We need one half of a hollow post on a cabinet roof. Leads and hoses rise inside it and leave sideways into a flexible conduit. Datum: the post's middle, on the roof's top face, z up.

- The roof opening below is 220 × 140.
- A 260 × 170 cap closes the top at z = 382.
- Another 3 mm sheet closes the faces at x = +130 and y = −85; its free edges end at x = −127 and y = +85. You close the other two.
- The conduit's elbow sits outside the x = −130 face. Its axis is at y = 30, z = 105, and its flange, which has a gasket, covers y −80 to 70, z 50 to 160.
- Four M6 screws enter from outside, at y = −67 and 57, z = 60 and 150.
- The bundle starts to bend behind the wall, so it needs y −27 to 57 and z 74 to 136 free.

The conduit pulls with about 50 N. The post gets hosed down. Twelve a year.

Two faces and one corner are missing, so the part is a single L: 3 mm steel DC01, laser-cut and folded once, 257 by 170 and 382 high, and painted once the post is welded. The bend closes one corner without a seam. The long wall stops at x = 127 and butts against the inside of the other sheet, which leaves an outside corner to weld.

The wall at x = −130 gets an 84 × 62 window with 20 mm corners. It is longer than it is high because the bundle crosses the wall at a slant. It lies wholly under the elbow's flange, whose gasket keeps the water out.

An M6 thread cut in 3 mm sheet would have only three turns. The four screw holes are therefore 8.7 mm, for self-clinching nuts pressed in from behind while the L is still open. The nearest hole's middle is 18 mm from the sheet's edge. All openings are cut in the flat.

CAD program (CadQuery, mm):

```python
"""Post left."""

import cadquery as cq

CLINCH_HOLE = 8.7  # self-clinching nut M6
SKIN = 3
SIDE_Z = 1655
POST_W, POST_Y0, POST_Y1, POST_Z = 260, -50, 120, 2040
CONDUIT_Y = 65
CONDUIT_Z = 1760
ELBOW_R = 80
ELBOW_SOCKET = 30
ELBOW_FLANGE, ELBOW_HOLES, ELBOW_WAY = ((-40, ELBOW_R + ELBOW_SOCKET), 110), (124, 90), ((-27, 57), 62)


def mid(span):
    return (span[0] + span[-1]) / 2


def size(span):
    return span[-1] - span[0]


def post_half():
    w, l = POST_W / 2, (POST_Y1 - POST_Y0) / 2
    height = POST_Z - SKIN - SIDE_Z
    return (
        cq.Workplane("XY")
        .polyline([
            (w - SKIN, l),
            (-w, l),
            (-w, -l),
            (-w + SKIN, -l),
            (-w + SKIN, l - SKIN),
            (w - SKIN, l - SKIN),
        ])
        .close()
        .extrude(height)
        .edges(cq.selectors.NearestToPointSelector((-w, l, height / 2)))
        .fillet(2 * SKIN)
        .edges(cq.selectors.NearestToPointSelector((-w + SKIN, l - SKIN, height / 2)))
        .fillet(SKIN)
    )


def elbow_holes(y, z):
    """In a wall across x, for an elbow whose mouth points along -y."""
    way, w = ELBOW_WAY
    opening = (
        cq.Workplane("YZ")
        .center(y - mid(way), z)
        .rect(size(way), w)
        .extrude(-POST_W)
        .edges("|X")
        .fillet(20)
    )
    screws = (
        cq.Workplane("YZ")
        .center(y - mid(ELBOW_FLANGE[0]), z)
        .rarray(*ELBOW_HOLES, 2, 2)
        .circle(CLINCH_HOLE / 2)
        .extrude(-POST_W)
    )
    return opening, screws


def make_post_left():
    opening, screws = elbow_holes(CONDUIT_Y - (POST_Y0 + POST_Y1) / 2, CONDUIT_Z - SIDE_Z)
    return post_half().cut(opening).cut(screws)


result = make_post_left()
```
